- Yearly need: 100,000, for the rear end of a small motor. It holds the rear bearing and lets the wiring out at one side.
- Datum: stator's rear face, on the motor axis; distances run rearward.
- Stator: 42.3 mm square, 25 mm bore for centring.
- Rotor: 24.87 mm across, turning in that bore; its last core ends 2.25 mm ahead of the datum.
- Bearing: 16 × 5 mm, rear face at 6.25 mm, 14 N radial. A wave washer behind it is 0.7 mm high when fitted.
- Shaft: 5 mm, ends at 8.5 mm.
- Four M3 tie screws on a 31 mm square: heads 5.5 × 2 mm, seated at 7.5 mm, not proud of the end.
- Winding end plate: octagon 38.4 mm across flats, 26.9 mm bore, posts to 5.7 mm.
- Circuit board at 4.6 to 5.4 mm, with a 9.6 mm wide tab reaching 21.8 mm from the axis.
- Wiring cover on that side: 26.5 mm wide, reaching 8.7 mm; two M2.5 screws at 3.7 mm, 19 mm apart, entering 2.7 mm.

Two fits matter here: the spigot in the stator bore and the bearing pocket. Both are turned in one chucking on an A380 die casting.

The pocket's floor lies at 6.95 mm, which leaves the washer its 0.7 mm. The bearing slides in the pocket, so the washer can preload it.

The outside has 1.5° of draft, on which a flat cover would rock. A level land on that side gives the cover a true seat. Beneath it a notch 11.4 mm wide lets the board's tab out, with its walls tapered 3° for the die.

The room for the winding is 6.5 mm deep, 0.8 mm beyond the posts. Counterbores 6 mm wide and 2 mm deep sink the tie screws' heads flush. The thinnest wall, 0.67 mm at the rim, lies between a tie hole and this room.

The part in CadQuery (millimetres):

```python
"""Rear cap."""

import math

import cadquery as cq

FRAME = 42.3
AXIS_HEIGHT = FRAME / 2
FRONT_LENGTH, STACK_LENGTH, REAR_LENGTH = 8, 42.5, 9.5
STACK_END = FRONT_LENGTH + STACK_LENGTH
HOLE_SQUARE = 31
CORNERS = [(x * HOLE_SQUARE / 2, y * HOLE_SQUARE / 2) for x, y in ((1, 1), (-1, 1), (-1, -1), (1, -1))]
CAP_CORNER_D, CAP_EDGE_R, CAP_DRAFT = 54, 0.8, 1.5
ROOM_FLATS, ROOM_R, ROOM_DRAFT = 39.1, 1, 3  # room for the coils' ends
REAR_ROOM = 6.5
HUB_D, HUB_STEP = 25.8, 0.3
SPIGOT_LENGTH, SPIGOT_TIGHT, LEAD_IN = 1.5, 0.01, 0.3  # a transition fit in the bore
BEARING_D = 16
BEARING_WIDTH = 5
RELIEF_D, RELIEF_DEPTH, SHAFT_HOLE = 11.5, 0.4, 9  # the floor clears the inner ring
TIE_HOLE, TIE_SINK_D, TIE_SINK_DEPTH = 3.4, 6, 2
NOTCH_WIDTH = 11.4
CAP_TOP = cq.Plane.named("ZX", origin=(0, FRAME / 2, 0))
BORE_D = 25
POLES = 8
POLE_ANGLE = 360 / POLES
YOKE_FLATS = 37.4
SHOE_FLATS = 28
COIL_RADIUS = (YOKE_FLATS + SHOE_FLATS) / 4
CORE_LENGTH = 8.5
SEAT_OVERHANG = 3.5  # from the outer cores to the bearings' shoulders
MAGNET_THICK = 2
WAVE_FITTED = 0.7
SECTION_LENGTH = 2 * CORE_LENGTH + MAGNET_THICK
ROTOR_INSET = STACK_LENGTH / 2 - SECTION_LENGTH
FRONT_SEAT = SEAT_OVERHANG + BEARING_WIDTH - ROTOR_INSET
REAR_SEAT = FRONT_SEAT + WAVE_FITTED
COVER_START, COVER_LENGTH, COVER_WIDTH = 45.2, 14, 26.5
COVER_CORNER = 2.2
SCREW_FROM_STACK = 3.7
SCREW_PITCH = 19
SCREW_D = 2.5
SCREW_HOLE_DEPTH = 6


def octagon(flats):
    """Corners of an octagon with flats across x and y, closed."""
    r = flats / 2 / math.cos(math.pi / POLES)
    angles = [math.radians(POLE_ANGLE * (i + 0.5)) for i in range(POLES)]
    points = [(r * math.cos(a), r * math.sin(a)) for a in angles]
    return points + points[:1]


def cap_block(length):
    """A cap's outside: its rim meets the stack at z = 0."""
    corners = cq.Workplane("XY").circle(CAP_CORNER_D / 2).extrude(length, taper=CAP_DRAFT)
    return (
        cq.Workplane("XY")
        .rect(FRAME, FRAME)
        .extrude(length, taper=CAP_DRAFT)
        .intersect(corners)
        .faces(">Z")
        .edges()
        .fillet(CAP_EDGE_R)
    )


def cap_room(depth):
    """The ring-shaped room between a cap's wall and its hub."""
    mouth = cq.Sketch().polygon(octagon(ROOM_FLATS)).vertices().fillet(2 * ROOM_R).reset()
    hub = cq.Workplane("XY").circle(HUB_D / 2).extrude(depth, taper=-ROOM_DRAFT)
    return (
        cq.Workplane("XY")
        .placeSketch(mouth)
        .extrude(depth, taper=ROOM_DRAFT)
        .cut(hub)
        .faces(">Z")
        .edges()
        .fillet(ROOM_R)
    )


def spigot_profile():
    """Radius and z of the spigot that centres a cap in the stator's bore."""
    r = (BORE_D + SPIGOT_TIGHT) / 2
    return [(r - LEAD_IN, -SPIGOT_LENGTH), (r, LEAD_IN - SPIGOT_LENGTH), (r, HUB_STEP)]


def seat_profile(seat, end):
    """Radius and z of a cap's bearing pocket, relief and shaft hole."""
    r, floor = BEARING_D / 2, seat + RELIEF_DEPTH
    return [(r + LEAD_IN, -SPIGOT_LENGTH), (r, LEAD_IN - SPIGOT_LENGTH), (r, seat), (RELIEF_D / 2, seat),
            (RELIEF_D / 2, floor), (SHAFT_HOLE / 2, floor), (SHAFT_HOLE / 2, end)]


def turned(profile):
    """A profile of radius and z, closed on the z axis and revolved about it."""
    points = [(0, profile[0][1]), *profile, (0, profile[-1][1])]
    return cq.Workplane("XZ").polyline(points).close().revolve(360, (0, 0, 0), (0, 1, 0))


def cap(length, room, seat):
    """Shell, hub, spigot and bearing pocket."""
    return (
        cap_block(length)
        .cut(cap_room(room))
        .cut(cq.Workplane("XY").cylinder(2 * HUB_STEP, COIL_RADIUS))
        .union(turned(spigot_profile()))
        .cut(turned(seat_profile(seat, length)))
    )


def notch():
    """The way out for the board's tab."""
    return (
        cq.Workplane("XY", origin=(0, AXIS_HEIGHT, 0))
        .rect(NOTCH_WIDTH, 2 * (AXIS_HEIGHT - COIL_RADIUS))
        .extrude(REAR_ROOM, taper=ROOM_DRAFT)
        .faces(">Z")
        .edges("|Y")
        .fillet(ROOM_R)
    )


def cover_seat():
    """A level land on the rear cap's drafted side, under the cover."""
    end, side = COVER_START - STACK_END + COVER_LENGTH, COVER_WIDTH / 2
    return (
        cq.Workplane(CAP_TOP)
        .polyline([
            (0, -side),
            (end - COVER_CORNER, -side),
            (end, COVER_CORNER - side),
            (end, side - COVER_CORNER),
            (end - COVER_CORNER, side),
            (0, side),
        ])
        .close()
        .extrude(-CAP_EDGE_R)
    )


rear = (
    cap(REAR_LENGTH, REAR_ROOM, REAR_SEAT)
    .union(cover_seat())
    .cut(notch())
    .copyWorkplane(cq.Workplane("XY", origin=(0, 0, REAR_LENGTH)))
    .pushPoints(CORNERS)
    .cboreHole(TIE_HOLE, TIE_SINK_D, TIE_SINK_DEPTH)
    .copyWorkplane(cq.Workplane(CAP_TOP))
    .pushPoints([(SCREW_FROM_STACK, -SCREW_PITCH / 2), (SCREW_FROM_STACK, SCREW_PITCH / 2)])
    .hole(SCREW_D, SCREW_HOLE_DEPTH)
)

result = rear
```
